This main half of a classroom robot's upper arm (3,000 a year) holds the elbow's servo and is turned by the shoulder's, each stalling at 2.9 N m. Take x from the elbow's axis, with the parallel shoulder axis at x -110.4, and z from the plane where a cover closes the arm: at the shoulder a bearing of 30 mm bore lies from z 38.5 to 45.5, and a horn at z 50 has four M3 threads on a 14 mm circle; at the elbow a 42 x 7 mm bearing ends at z 39.8, over a servo 45.2 x 24.7 x 29 mm with its top at z 16.5, its tail reaching 35.1 mm toward the shoulder, a 20.7 mm boss round its output, and four screw holes at x -8.3 and -29, y ±10.25. The cover's 2 mm tapping screws enter at x 17.3, z 7 and x -130.4, z 15.5, and a flat lead with a 9.4 x 3.9 mm plug crosses both joints, which turn ±165°.

Both joints face the same way, so one straight-pull mould forms the whole part in PC-ABS, with walls mostly of 2 mm: 1.4 mm round the hub's narrow end, and about 3 mm below the elbow's bearing. Both bearing seats are milled afterwards.

At the shoulder the hub is moulded in one with the shell. With the cover off, a driver reaches its four shoulder screws from behind, and no joint in the plastic has to carry the 2.9 N m.

At the elbow a 2 mm deck crosses the barrel. The servo hangs under it, centred by a pilot bored in line with the bearing. Two jaws grip the servo's tail 29 mm from its axis, so at stall they take 2.9 / 0.029 = 100 N, about 7 MPa on one jaw. Above the deck is a smooth chamber where the lead coils on ribs, clear of the servo's screws. Windows in deck and hub pass its plug.

Small ribs reach across the seam and centre the cover.

CAD program (build123d, mm):

```python
"""Upper arm shell."""

import math
from functools import cache
from typing import NamedTuple
from build123d import *

UPPER_LENGTH = 110.4
UPPER_OFFSET = 71  # from the plane of column and forearm to that of the upper arm
JOINT_GAP = 0.4
WALL = 2
RIB = 1.2
DRAFT, LEAST = 0.7, 0.55  # degrees: on walls, and in holes and on seats
LEAD_IN = 0.4
PILOT, PILOT_DEPTH = 1.6, 7.5  # for 2 mm tapping screws
CLEARANCE = 2.4
BOSS = 4.4
WELL = 4.6
TOWER = 7  # round a screw well


class Joint(NamedTuple):
    """The parts of one size of joint; depths are below the mouth of the barrel that holds the servo."""

    size: str
    bore: float  # bearing
    outside: float
    width: float
    deck: float  # depth of the face that the servo's case bears on
    horn: float  # depth of the horn's face
    horn_d: float
    horn_circle: float
    horn_screw: float  # and the horn's thickness
    shoulder: float  # of those screws: it fits a reamed hole, and carries the torque
    head: float  # of those screws
    drum: float  # diameter of the hub behind the bearing, which the lead winds on
    floor: float  # thickness of the hub at the horn
    boss: float  # round the servo's output; it centres the servo in the deck
    window: tuple  # in hub and deck, for the lead and its plug: length, width
    window_r: tuple  # how far off the axis it lies in the hub and in the deck
    ribs: int  # on the deck, which carry the lead's coil


LARGE = Joint("Large", 30, 42, 7, 16, 11.5, 20, 14, 3, 4, 6, 23.4, 2.6, 20.7, (10.6, 5.2), (10.4, 16.8), 8)  # bearing 6806
ELBOW = LARGE._replace(deck=23.3, horn=18.8)  # the same parts, in the elbow's longer barrel
BOND = 0.06  # on the diameter round an outer ring, for epoxy: warm plastic grows away from steel, and would lose a press fit
HUB_PRESS = 0.05  # on a hub's diameter in its inner ring, where warming tightens it
BOSS_PLAY = 0.06
TIGHT = 0.02  # interference a side, of the jaws on the servo's case
LEDGE = 0.8
COIL_ROOM = 5
BIG_WIDTH = 24.7
BIG_HOLES = [(x, y) for x in (-8.3, -29) for y in (-10.25, 10.25)]
JAW_LENGTH, JAW_THICK, JAW_DEPTH = 4.6, 3, 3.4  # the two jaws that hold its tail against the torque
MINI_LUG_DEPTH = 5
MINI_HOLES = [(8.3, 0), (-19.5, 0)]


class Link(NamedTuple):
    """A bent tube. It runs along -x from the origin, where its servo's axis (z) crosses it."""

    sections: tuple  # (inner point, outer point, half width), at each open end and each mitre
    blends: tuple  # at each mitre: (inside, outside before it, outside after it)
    tongues: tuple  # (x of a barrel, its outward direction, height to which the cover reaches there)
    mouth: float  # height of the servo's barrel


def mitre(x, way, tube, barrel, sides=0.45):
    """The section where the tube turns into a barrel, which swells toward it from its mouth: by SWELL in its plane, and by sides across."""
    return ((x - way * (barrel + SWELL), tube), (x + way * (barrel + SWELL), -tube), max((tube + barrel) / 2, barrel + sides))


def mouth(x, way, z, radius):
    """The section of a barrel's end."""
    return ((x - way * radius, z), (x + way * radius, z), radius)


NECK_R = 23.7  # of the barrels on both sides of the shoulder joint
COLUMN_MOUTH = 32.5
UPPER_R, ELBOW_R, UPPER_MOUTH = 23, 23, 39.8
UPPER_ROOT = UPPER_OFFSET - COLUMN_MOUTH - JOINT_GAP
SWELL = 0.75  # of a barrel from its mouth to the mitre, for draft
LARGE_TONGUE = 15.5
UPPER_LINK = Link(
    (mouth(-UPPER_LENGTH, -1, UPPER_ROOT, NECK_R), mitre(-UPPER_LENGTH, -1, UPPER_R, NECK_R),
     mitre(0, 1, UPPER_R, ELBOW_R), mouth(0, 1, UPPER_MOUTH, ELBOW_R)),
    ((5.5, 37, 32), (5.5, 32, 37)), ((-UPPER_LENGTH, -1, LARGE_TONGUE), (0, 1, LARGE_TONGUE)), UPPER_MOUTH)
COVER_SCREW_LARGE = 17.3
ROOT_SCREW = 20
BOSS_LENGTH = 9.5  # below a deck
ROOT_BOSS = LARGE_TONGUE  # height at which cover and shell meet round the screw at a link's root
INDEX_WIDTH, INDEX_LENGTH, INDEX_DEPTH = 2.5, 4.2, 0.35  # the zero marks on both sides of every joint
UPPER_TABS = (-82, -60, -38)


def slope(length, degrees=DRAFT):
    return abs(length) * math.tan(math.radians(degrees))


def post(x, y, start, end, d, draft=DRAFT):
    """A round boss, pin or hole along z: d across at start, widening toward end."""
    place = Plane((x, y, start), (1, 0, 0), (0, 0, end - start))
    if not draft:
        return Solid.make_cylinder(d / 2, abs(end - start), place)
    return Solid.make_cone(d / 2, d / 2 + slope(end - start, draft), abs(end - start), place)


def block(xs, ys, start, end, draft=DRAFT, corner=0):
    """A rib, pad or pocket along z: xs by ys at start, widening toward end."""
    grow = slope(end - start, draft)
    outlines = []
    for z, more in ((start, 0), (end, grow)):
        x0, x1, y0, y1 = min(xs) - more, max(xs) + more, min(ys) - more, max(ys) + more
        outline = Wire.make_polygon([(x0, y0, z), (x1, y0, z), (x1, y1, z), (x0, y1, z)])
        outlines.append(outline.fillet_2d(corner + more, outline.vertices()) if corner else outline)
    return Solid.make_loft(outlines, ruled=True) if draft else Solid.extrude(Face(outlines[0]), (0, 0, end - start))


def turned(*profile, sweep=360):
    """A body of revolution about z from (radius, z) corners."""
    return Solid.revolve(Face(Wire.make_polygon([(r, 0, z) for r, z in profile])), sweep, Axis.Z)


def sideways(direction, solid):
    """Lays a feature that is drawn along z along "+X", "-X", "+Y" or "-Y"; its own y then points along z."""
    turn = {"-Y": 0, "+X": 90, "+Y": 180, "-X": -90}[direction]
    return Rot(0, 0, turn) * Rot(90, 0, 0) * solid


def about(centre, size):
    return (centre - size / 2, centre + size / 2)


def spaced(count, radius, first=0):
    """Points evenly round a circle."""
    turns = (math.radians(first + 360 * k / count) for k in range(count))
    return [(radius * math.cos(turn), radius * math.sin(turn)) for turn in turns]


@cache
def skin(link, wall=0.0):
    """A link's outer body, or with wall the room in it: straight tubes, and a parabolic blend over each mitre."""
    rows = []
    for (xi, zi), (xo, zo), half in link.sections:
        dx, dz = (math.copysign(wall, b - a) if a != b else 0 for a, b in ((xi, xo), (zi, zo)))
        sunk = wall if zi == zo else 0  # a barrel's end is closed
        past = 1 if xi == xo and wall else 0  # the tube's end is open
        rows.append((Vector(xi + dx - past, 0, zi + dz - sunk), Vector(xo - dx - past, 0, zo - dz - sunk), half - wall))

    def toward(corner, other, inner, outer):
        i, o = (inner + wall) / (other[0] - corner[0]).length, (outer - wall) / (other[1] - corner[1]).length
        return corner[0] + (other[0] - corner[0]) * i, corner[1] + (other[1] - corner[1]) * o, corner[2] + (other[2] - corner[2]) * (i + o) / 2

    spans, last = [], rows[0]
    for before, corner, after, (inner, outer_in, outer_out) in zip(rows, rows[1:], rows[2:], link.blends):
        start, end = toward(corner, before, inner, outer_in), toward(corner, after, inner, outer_out)
        spans += [[last, start], [start, corner, end]]
        last = end
    spans.append([last, rows[-1]])

    round_half = [1, 1 / 3, 1 / 3, 1]  # the weights that make four poles a true half ellipse

    def poles(row, side):
        bulge = Vector(0, 2 * side * row[2], 0)
        return [row[0], row[0] + bulge, row[1] + bulge, row[1]]

    sides = [Face.make_bezier_surface([poles(row, side) for row in span], [round_half] * len(span)) for span in spans for side in (1, -1)]
    ends = [Face(Wire([Edge.make_bezier(*poles(row, side), weights=round_half) for side in (1, -1)])) for row in (rows[0], rows[-1])]
    return Solid(Shell(sides + ends))


def cover_side(link, lift=0.0, reach=200):
    """All that lies on the cover's side of the seam, which follows the link's widest line."""
    edges, level = [], []
    for x, way, height in link.tongues:
        foot, top, far = (x - way * (height + 5), 0, lift), (x, 0, height + lift), (x + way * reach / 2, 0, height + lift)
        edges += [Edge.make_bezier(foot, (x - way * 3, 0, lift), top), Edge.make_line(top, far)]
        level.append((foot, far))
    if len(level) < 2:
        level.insert(0, ((-reach, 0, lift),) * 2)
    if len(level) < 2:
        level.append(((reach, 0, lift),) * 2)
    (foot_a, far_a), (foot_b, far_b) = level
    corners = [far_a, (far_a[0], 0, -reach), (far_b[0], 0, -reach), far_b]
    edges += [Edge.make_line(foot_a, foot_b), *(Edge.make_line(a, b) for a, b in zip(corners, corners[1:]))]
    return Solid.extrude(Face(Wire(edges)).moved(Pos(0, -reach / 2, 0)), (0, reach, 0))


def inside_of(body, features):
    return [solid for feature in features for solid in (feature & body).solids()]


def inside(link, features):
    """Bosses and ribs, trimmed where they run into the link's wall."""
    return inside_of(skin(link, WALL / 2), features)


def well(x, y, floor, way, d=WELL, hole=CLEARANCE, depth=50):
    """A screw's well, open toward way (1 or -1 along z), and the hole through its floor."""
    return [post(x, y, floor, floor + way * depth, d), post(x, y, floor + way, floor - way * (WALL + 0.3), hole, 0)]


def pilot(x, y, start, way, depth=PILOT_DEPTH, d=PILOT):
    """The cored hole for a tapping screw that enters at start and runs toward way, with its lead-in."""
    rim, r = d / 2 + LEAD_IN * 0.75, d / 2 + slope(3, LEAST)
    profile = [(0, -0.3), (rim, -0.3), (rim, 0), (r, LEAD_IN), (r - slope(depth, LEAST), depth), (0, depth)]
    return Pos(x, y, start) * turned(*((r, way * z) for r, z in profile))


def index_marks(x, z, radius, turns=(90, -90), length=INDEX_LENGTH):
    """Round-ended zero marks on a barrel, open toward its end at z."""
    floor, start, end = radius - INDEX_DEPTH, z - length, z + length
    slot = sideways("+X", block(about(0, INDEX_WIDTH), (start, end), radius - 2, radius + 4, 0, INDEX_WIDTH / 2 - 0.05))
    mark = slot - post(0, 0, end + 1, start - 1, 2 * (floor - slope(length + 1)))
    return [Pos(x, 0, 0) * Rot(0, 0, turn) * mark for turn in turns]


def locating_tabs(link, xs):
    """Ribs on a shell's wall that reach across the seam and centre the cover."""
    (x0, half0), (x1, half1) = [((inner[0] + outer[0]) / 2, half) for inner, outer, half in link.sections[:-1]][-2:]
    places = [(x, side, half0 + (half1 - half0) * (x - x0) / (x1 - x0) - WALL) for x in xs for side in (1, -1)]
    return ([block(about(x, RIB), (side * (r - 2.5), side * (r + 3)), 0.6, r + WALL) for x, side, r in places]
            + [block(about(x, RIB - 0.2), (side * (r - 2.3), side * (r - 0.35)), -2.5, 1) for x, side, r in places])


def bearing_cup(joint, top):
    """The hollow of a servo's barrel: the bearing's seat, and under it a smooth chamber where the lead lies on edge on ribs, coiled like a clock spring."""
    r, seat, floor = (joint.outside + BOND) / 2, top - joint.width, top - joint.deck + WALL
    chamber = joint.outside / 2 - LEDGE
    bore = turned((0, floor), (chamber - slope(seat - floor), floor), (chamber, seat), (r, seat),
                  (r, top - LEAD_IN), (r + LEAD_IN, top), (r + LEAD_IN, top + 1), (0, top + 1))
    rib = block((joint.drum / 2 + 0.4, r), about(0, RIB), seat - COIL_ROOM, floor - 1)
    return bore - [Rot(0, 0, 90 + 360 * (k + 0.5) / joint.ribs) * rib for k in range(joint.ribs)]


def small_servo_bosses(deck):
    return [post(x, y, deck - MINI_LUG_DEPTH, deck + 6, BOSS - 0.3) for x, y in MINI_HOLES]


def deck_holes(joint, top):
    """Through a barrel's deck: the pilot for the servo's output boss, milled in line with the bearing's seat, and the window for the lead."""
    deck, (length, width), r = top - joint.deck, joint.window, (joint.boss + BOSS_PLAY) / 2
    opening = turned((0, deck - 0.1), (r + LEAD_IN, deck - 0.1), (r, deck + LEAD_IN - 0.1), (r, deck + WALL + 1), (0, deck + WALL + 1))
    if joint.size == "Small":
        opening -= small_servo_bosses(deck)
    return [opening, block(about(0, length), about(joint.window_r[1], width), deck - 0.5, deck + WALL + 1, 0, 1)]


def large_servo_holes(joint, top):
    """Two screws through the deck, two down wells from outside, and the gap between the jaws with its lead-in."""
    deck, (tail, _) = top - joint.deck, BIG_HOLES[2]
    seat, tips, gap = deck + WALL, deck - JAW_DEPTH, (about(tail, 2 * JAW_LENGTH), about(0, BIG_WIDTH - 2 * TIGHT))
    return ([post(x, y, seat + 1, seat - WALL - 1, CLEARANCE, 0) for x, y in BIG_HOLES[:2]]
            + [cut for x, y in BIG_HOLES[2:] for cut in well(x, y, seat, 1, depth=12)]
            + [block(*gap, deck, tips, 0), block(*gap, tips + LEAD_IN, tips - 0.1, 45)])


def large_servo_tail(deck, top):
    """Two pads for the servo's tail, each with a jaw beside the case."""
    half = BIG_WIDTH / 2
    return [feature for x, y in BIG_HOLES[2:] for feature in (
        post(x, y, deck, top, TOWER - 0.4),
        block(about(x, JAW_LENGTH), (math.copysign(half - 0.3, y), math.copysign(half + JAW_THICK, y)), deck - JAW_DEPTH, top))]


def large_servo_mount(joint, link):
    """The deck across a barrel, the seat of the servo's tail, and the boss for the cover's screw."""
    deck = link.mouth - joint.deck
    return [post(0, 0, deck, link.mouth, joint.outside + 2 * WALL), *large_servo_tail(deck, link.mouth),
            post(COVER_SCREW_LARGE, 0, deck - BOSS_LENGTH, deck + 1, BOSS)]


def hub_outline(joint, wall=0.0):
    """The hub as (radius, z) corners, or with wall its hollow; z = 0 is the mouth of the barrel that it runs in."""
    r, drum = (joint.bore + HUB_PRESS) / 2 - wall, joint.drum / 2 - wall * 0.7
    start, tip = -JOINT_GAP - 1 - wall, joint.horn - wall * joint.floor / WALL
    seat = joint.width - wall * 0.9
    draft = DRAFT if wall else 0  # the seat is milled straight
    return [(0, start), (r + slope(seat - start, draft), start), (r, seat - LEAD_IN), (r - LEAD_IN, seat),
            (drum, seat + 0.3), (drum - slope(tip - seat), tip), (0, tip)]


def hub(joint):
    """The hub that runs through the bearing. The horn is its only stop, so that nothing pulls or pushes the servo's shaft."""
    return turned(*hub_outline(joint))


def hub_window(joint):
    """For the lead; its plug passes beside a lead that lies there already."""
    length, width = joint.window
    return block(about(0, length), about(joint.window_r[0], width), joint.horn + 1, -JOINT_GAP - WALL - 1, corner=1)


def horn_places(joint):
    return spaced(4, joint.horn_circle / 2, 45)


def hub_hollow(joint):
    """The hub's hollow, and the reamed holes for the horn's screws."""
    screws = [post(x, y, joint.horn + 1, joint.horn - joint.floor - 0.5, joint.shoulder, 0) for x, y in horn_places(joint)]
    return [turned(*hub_outline(joint, WALL)), *screws]


def root_place(link):
    """Where the hub stands on the first barrel of a link that has two."""
    (inner, z), (outer, _), _ = link.sections[0]
    return Pos((inner + outer) / 2, 0, z + JOINT_GAP)


def root_boss(link):
    """The boss for the cover's screw under the hub, against the barrel's wall."""
    at = root_place(link).position
    return [block((at.X - ROOT_SCREW + BOSS / 2, at.X - ROOT_SCREW - 9), about(0, BOSS), ROOT_BOSS, at.Z, corner=1.8)]


def root_pilot(link):
    at = root_place(link).position
    return pilot(at.X - ROOT_SCREW, 0, ROOT_BOSS, 1, min(at.Z - ROOT_BOSS - 3, 16))


@cache
def make_upper_arm_shell():
    link, root = UPPER_LINK, root_place(UPPER_LINK)
    with BuildPart() as shell:
        add(skin(link))
        add([skin(link, WALL), cover_side(link)], mode=Mode.SUBTRACT)
        add(inside(link, [*large_servo_mount(ELBOW, link), *root_boss(link), *locating_tabs(link, UPPER_TABS)]))
        add(root * hub(LARGE))
        add([root * cut for cut in (*hub_hollow(LARGE), hub_window(LARGE))], mode=Mode.SUBTRACT)
        add(bearing_cup(ELBOW, link.mouth), mode=Mode.SUBTRACT)
        add(deck_holes(ELBOW, link.mouth) + large_servo_holes(ELBOW, link.mouth), mode=Mode.SUBTRACT)
        add([pilot(COVER_SCREW_LARGE, 0, link.mouth - ELBOW.deck - BOSS_LENGTH, 1), root_pilot(link)], mode=Mode.SUBTRACT)
        add(index_marks(0, link.mouth, ELBOW_R) + index_marks(-UPPER_LENGTH, UPPER_ROOT, NECK_R), mode=Mode.SUBTRACT)
    return shell.part


result = make_upper_arm_shell()
```
